Design the seal under a small cable cap on a motor's encoder cover, 5,000 a year, for water jets and at most 90 °C, as cheaply as that allows. From the cap's centre, its rim measures 24.6 mm across and 17 mm front to back, with 2 mm corners and 1.5 mm walls. Two solid pads, 4.2 mm wide, for screws in blind holes, run in from the sides 2.5 mm behind centre, their round ends centred 9.2 mm out; each lies in a pocket whose walls are 7.2 mm wide overall, and they hold the cap 1.2 mm off the cover. A 10.6 × 6.4 mm cable window, 1.4 mm behind centre, must stay open, and at the front a soft cable grip rests on the seal just behind the wall.

Nitrile stands 90 °C and costs less than fluoro rubber. A 1.5 mm sheet squeezed to the pads' 1.2 mm gives 20 %.

The seal follows the walls as a strip 1.5 mm wide and goes round the inside of each screw pocket, so both screws stay on the wet side and their holes need no seal. Notches 4.6 mm wide clear the pads by 0.2 mm a side; rubber under a pad would spoil the fixed gap. The strip round each pocket is then 1.3 mm wide.

At the front the strip is doubled to 3 mm: half lies under the wall, half under the cable grip, which it closes from below. The opening left in the middle clears the cable window all round. With strips this narrow a steel-rule die will not do, and a laser cuts the outline.

CAD program (CadQuery, mm):

```python
"""Encoder gasket."""

import math
import cadquery as cq

GASKET_T = 1.5
OUTLET_WALL = 1.5
OUTLET_R = 2
POCKET_W = 4.8
POCKET_WALL = 1.2
PAD_W = 4.2  # each screw clamps a solid pad beside the gasket, which fixes its squeeze
SIGNAL_Y = 148.5
SIGNAL_W = 24.6
SIGNAL_L = 17
SIGNAL_SCREW_X = 9.2
SIGNAL_SCREW_Y = 151
SIGNAL_SCREWS = [(side * SIGNAL_SCREW_X, SIGNAL_SCREW_Y - SIGNAL_Y) for side in (-1, 1)]


def screw_pockets(screws, wall=0.0):
    pocket_w = POCKET_W + 2 * wall
    return (
        cq.Workplane("XY")
        .pushPoints([(x + math.copysign(POCKET_W, x), y) for x, y in screws])
        .slot2D(2 * POCKET_W + pocket_w, pocket_w)
        .extrude(GASKET_T)
    )


width = SIGNAL_W
length = SIGNAL_L
screws = SIGNAL_SCREWS
front = OUTLET_WALL

window = (
    cq.Workplane("XY")
    .center(0, front / 2)
    .rect(width - 2 * OUTLET_WALL, length - 2 * OUTLET_WALL - front)
    .extrude(GASKET_T)
    .edges("|Z")
    .fillet(OUTLET_R / 2)
    .cut(screw_pockets(screws, POCKET_WALL))
)
gasket = (
    cq.Workplane("XY")
    .rect(width, length)
    .extrude(GASKET_T)
    .edges("|Z")
    .fillet(OUTLET_R)
    .cut(screw_pockets(screws, (PAD_W - POCKET_W) / 2 + 0.2))
    .cut(window)
)

result = gasket
```
